The hook of a sewing machine must pass within 0.05 mm of the needle. The block that carries the hook is screwed to a bracket, and tolerances make the gap between the two differ from one machine to the next. This piece fills it.
- Contact face on the block: 58 x 20 mm.
- Two M6 screws pass through at mid-height, 8 and 32 mm from one end of that face.
- Nominal gap: 1 mm.
- The fitter must be able to correct the hook's distance at assembly and again after a repair.
- The setting must not drift under vibration at 50 stitches a second.
- Oil is present.
- 20 machines a year, one in each.

Slots for these two screws would let the block slide only along its face, not across the gap. Slots on another face could set the gap, but then only friction would hold the setting against vibration. A solid shim can't drift, so the distance is set by choosing its thickness.

The nominal piece is 1 mm thick, and others are kept in steps of 0.02 mm. The hook mustn't touch the needle either, so the fitter aims at a distance of 0.025 mm, and 0.025 mm is allowed each way. Steps of 0.05 mm would use all of that up. With steps of 0.02 mm the nearest piece is at most 0.01 mm off, which leaves 0.015 mm for errors in thickness and measuring.

It covers the block's whole face, 58 x 20 mm, so the screws clamp on full metal and don't tilt the block. The holes are 6.6 mm wide, because the shim sets only thickness and needs no exact place. The corners have a 1 mm radius.

Stainless steel 304 doesn't rust between the faces. The outline is laser-cut from 1.5 mm sheet. Both faces are then ground to the chosen thickness, within 0.005 mm, because sheet bought as 1 mm can be some hundredths of a millimetre off. Last, the piece is tumbled: a burr would add to the thickness and spoil the setting.

CAD program (build123d, mm):

```python
"""Saddle shim; the saddle is the block that carries the hook. Chosen in steps of 0.02, so that the hook's point passes within 0.05 of the needle without touching it.

x runs along the block's face and y up, both from the needle hole in the machine's table; the end from which the screws are measured is at x = -20. z is the thickness."""

from build123d import *

UP = (0, 0, 1)
CLEAR = {3: 3.4, 4: 4.5, 5: 5.5, 6: 6.6, 8: 9, 10: 11}
SADDLE_Y = (-20, 38)
SADDLE_Z = (-61, -41)
SADDLE_SCREWS = [(-12, -51), (12, -51)]
SHIM_T = 1


def outline(points, plane=Plane.XY, inset=0):
    """A sketch through corners (u, v) or (u, v, radius); inset moves the sides of a counter-clockwise one inward."""
    corners = [Vector(*p[:2]) for p in points]
    if inset:
        normals = [Vector(a.Y - b.Y, b.X - a.X).normalized() for a, b in zip(corners, corners[1:] + corners[:1])]
        corners = [c + (normals[k - 1] + normals[k]) * inset / (1 + normals[k - 1].dot(normals[k])) for k, c in enumerate(corners)]
    clockwise = sum(a.cross(b).Z for a, b in zip(corners, corners[1:] + corners[:1])) < 0
    with BuildSketch(plane) as sketch:
        Polygon(*(corners[::-1] if clockwise else corners), align=None)
        for corner, point in zip(corners, points):
            if len(point) > 2:
                fillet(sketch.vertices().sort_by_distance(corner)[0], point[2])
    return sketch.sketch


def panel(u0, u1, v0, v1, radius=0, plane=Plane.XY):
    return outline([(u, v, radius) if radius else (u, v) for u, v in ((u0, v0), (u1, v0), (u1, v1), (u0, v1))], plane)


def block(x0, x1, y0, y1, z0, z1, radius=0, mode=Mode.ADD):
    extrude(panel(x0, x1, y0, y1, radius, Plane.XY.offset(z0)), z1 - z0, mode=mode)


def boss(start, way, diameter, length, mode=Mode.ADD):
    with Locations(Plane(start, z_dir=way)):
        Cylinder(diameter / 2, length, align=(Align.CENTER, Align.CENTER, Align.MIN), mode=mode)


def drilled(start, way, diameter, depth, sink=0):
    """A hole; sink is the diameter of a 90 degree countersink at its mouth."""
    boss(start, way, diameter, depth, Mode.SUBTRACT)
    if sink:
        with Locations(Plane(start, z_dir=way)):
            Cone(sink / 2, diameter / 2, (sink - diameter) / 2, align=(Align.CENTER, Align.CENTER, Align.MIN), mode=Mode.SUBTRACT)


with BuildPart() as shim:
    block(*SADDLE_Y, *SADDLE_Z, 0, SHIM_T, 1)
    for place in SADDLE_SCREWS:
        drilled((*place, 0), UP, CLEAR[6], SHIM_T)

result = shim.part
```
